- Two of these stand upright across a robot arm's turret and hold its side walls apart and square. Needed: 4,000 a year.
- Datum: middle of the plate, y to the left, z up.
- Side walls: 3 mm thick, inner faces at y = ±23.9. Each has two slots 3.2 × 5.2 mm, at z = ±6.5, and a hole for an M3 × 12 screw at z = 0.
- A third upright plate, up to 3.1 mm thick, meets this one at right angles. Its middle is at y = 3.2, and it brings a tab 8 mm high, centred on z = 0.
- Load: the arm rocks the turret with up to 0.18 N m.
- Beginners build it with a screwdriver and may take the walls off again several times.

Repeated dismantling rules out glue, and also a thread cut into the edge of a thin sheet. Each end therefore has a T-slot for an ordinary M3 nut, which steel screws can use again and again.

The plate is 3 mm extruded acrylic, gauged at 3.1 mm at most and laser cut, 47.8 mm between the walls and 18 mm high. Cast sheet scatters by more than the walls' 3.2 mm slots take. At each end two tabs, 5 mm high and 3 mm long, stand flush with the upper and lower edges. That is as far apart as the height allows, which resists rocking best. Chamfers of 0.6 mm lead them in.

The nut sits 4 mm in from the end, in a pocket of 2.6 × 5.7 mm. The screw reaches 9 mm past the wall and the slot is 10 mm deep, so it can't bottom.

A slot of 3.2 × 8.2 mm at y = 3.2 takes the third plate's tab.

The model, in build123d:

```python
"""Cross plate. Drawn flat: x here is the brief's y, y is its z, and the thickness runs from z = 0 to 3."""

from build123d import *

SHEET = 3
PLAY = 0.2  # round a tab or a nut
SLOT, SLOT_R = SHEET + PLAY, 0.25  # tab slots and nut pockets have round corners, so that they start no crack; a T-slot's inner end is square
TAB_CHAMFER = 0.6  # leads a tab into its slot
NUT_AF, NUT_H = 5.5, 2.4  # ISO 4032 M3
NUT_SEAT = 4  # from a plate's end to its captive nut
NUT_SLOT_L = 10
DRIVEN_Z = 9.4  # from the left wall's outer face in to the first of the arm's plates
SIDE_Y = 26.9  # outer faces
INSIDE_Y = SIDE_Y - SHEET
CROSS_H = 18
CROSS_TAB = 5
INNER_TAB = 8
BEAM_GAP = 0.3  # on each side of the arm's plate next to the third plate
FORK_GAP = 0.1  # on each side of the arm's second plate from the left wall
DRIVEN_Y = SIDE_Y - DRIVEN_Z
CRANK_Y = DRIVEN_Y - SHEET
ROD_Y = CRANK_Y - FORK_GAP - SHEET
STAY_Y = ROD_Y - FORK_GAP - SHEET
LEFT_BEAM_Y = STAY_Y - BEAM_GAP - SHEET
INNER_Y = LEFT_BEAM_Y - BEAM_GAP - SHEET  # right face of the third plate


def windows(length, width, *points):
    with Locations(*points):
        Rectangle(length, width, mode=Mode.SUBTRACT)


def slots(length, width, *points):
    with Locations(*points):
        RectangleRounded(length, width, SLOT_R, mode=Mode.SUBTRACT)


def tab(x, y, heading, width, length=SHEET):
    """A tab that stands out from the edge at (x, y)."""
    half = [(0, width / 2), (length - TAB_CHAMFER, width / 2), (length, width / 2 - TAB_CHAMFER)]
    with Locations(Location((x, y), heading)):
        Polygon(*[(u, -v) for u, v in half], *half[::-1], align=None)


def nut_slot(x, y, heading):
    """A T-slot for an M3 screw and its captive nut, running in from the edge at (x, y)."""
    with Locations(Location((x, y), heading)):
        windows(NUT_SLOT_L, SLOT, (NUT_SLOT_L / 2, 0))
        with Locations((NUT_SEAT + (NUT_H + PLAY) / 2, 0)):
            RectangleRounded(NUT_H + PLAY, NUT_AF + PLAY, SLOT_R, mode=Mode.SUBTRACT)


def grid(dx, dy, x=0):
    return [(x + sx * dx / 2, sy * dy / 2) for sx in (1, -1) for sy in (1, -1)]


with BuildPart() as plate:
    with BuildSketch():
        Rectangle(2 * INSIDE_Y, CROSS_H)
        for x, y in grid(2 * INSIDE_Y, CROSS_H - CROSS_TAB):
            tab(x, y, 0 if x > 0 else 180, CROSS_TAB)
        nut_slot(INSIDE_Y, 0, 180)
        nut_slot(-INSIDE_Y, 0, 0)
        slots(SLOT, INNER_TAB + PLAY, (INNER_Y + SHEET / 2, 0))
    extrude(amount=SHEET)

result = plate.part
```
